Some customers want the operator's handle on the opposite side of a manipulator's post, so that side needs a second mounting place, ready from the factory. The post is a 75 mm square steel tube with a 3 mm wall. The handle ends in a plate of 124 × 100 mm, 10 mm thick, with four clearance holes for M10x20 screws, 96 mm apart across the post and 70 mm up it, about the post's centre line. The handle's air hoses pass through a 35 mm hole in the middle of that plate and on into the post. Under the post hangs a gripper with a coil 825 mm across, which two air cylinders, worked from the handle, tilt by 90° up toward the side opposite the handle. An operator leaning on the handle can put about 160 Nm on the joint, bending it up or down. One goes on every machine, 40 a year, painted along with the post.

A 3 mm tube wall can't hold an M10 thread, so the thread has to lie beside the post. The pad is a 124 × 100 mm plate of S235, laser-cut and welded to the tube, and it overhangs 24.5 mm on each side. The four M10 holes at 96 × 70 mm then clear the tube by 5.5 mm, and a screw may run right through.

Ten millimetres of thickness takes all the thread that an M10x20 has left after the handle's plate. Under 160 Nm each screw of the pulled row sees 160 / 0.07 / 2 = 1.1 kN.

A plain plate would shut off the hole that the hoses come through, so the pad has a 44 mm hole in its middle. That leaves 1.5 mm all round the 41 mm lip of a grommet in the post's wall. The post's designer is asked for the 38 mm hole that this grommet needs, behind the pad's middle, as on the handle's first side. Without it the hoses can't get into the post.

A handle on this side also stands in the way of the tilting coil, which strikes it after about 20°, where the operator's hands are. Before the handle is moved here, the gripper must be empty and level, the air shut off, the machine's air tank emptied at its dump cock, and the tilt cylinders vented by hand at their check valves. A full tank would keep the handle's supply hose at up to 6 bar. The hose to the cylinders' upper ends, which pushes the coil up, must then come off, and so must the check valves at those ends. A silencer goes into each open port, and plugs close the hose's port on the handle and the pilot lines of the valves taken off. These steps belong in the machine's manual. The other tilt hose stays in use: with the tilt selector left at level, it keeps the gripper pulled level, and the machine works without tilt. If its air leaks away during a stop, the coil hangs nearly level by its own weight.

Taking off the hose alone won't do. In a stop the upper check valves would shut, and air leaking past the pistons from below would fill the upper ends as well. With nearly 6 bar on both sides, each piston still pushes the coil up toward the handle by the area of its 25 mm rod, with close to 0.6 × 491 = 295 N.

The model, in FreeCAD:

```python
"""Spare pad. Takes the handle on the post's other side."""

import FreeCAD as App
import Part
from FreeCAD import Vector

HANDLE_PLATE = (124, 100, 10)
HANDLE_SCREWS = (96, 70)
HANDLE_GROMMET = (38, 32)  # hole in the post, and bore


def corners(w, h):
    return [(x * w / 2, y * h / 2) for x in (-1, 1) for y in (-1, 1)]


def drilled_plate(w, h, t, radius, *holes):
    """A rectangular plate with groups of through holes: (diameter, places)."""
    piece = Part.makeBox(w, h, t, Vector(-w / 2, -h / 2, 0))
    upright = [e for e in piece.Edges if e.BoundBox.ZLength > t / 2]
    piece = piece.makeFillet(radius, upright)
    for d, places in holes:
        for x, y in places:
            piece = piece.cut(Part.makeCylinder(d / 2, t + 2, Vector(x, y, -1)))
    return piece


result = drilled_plate(*HANDLE_PLATE, 8, (10, corners(*HANDLE_SCREWS)), (HANDLE_GROMMET[0] + 6, [(0, 0)]))  # the hoses' way, clear of the grommet's lip
Part.show(result)
```
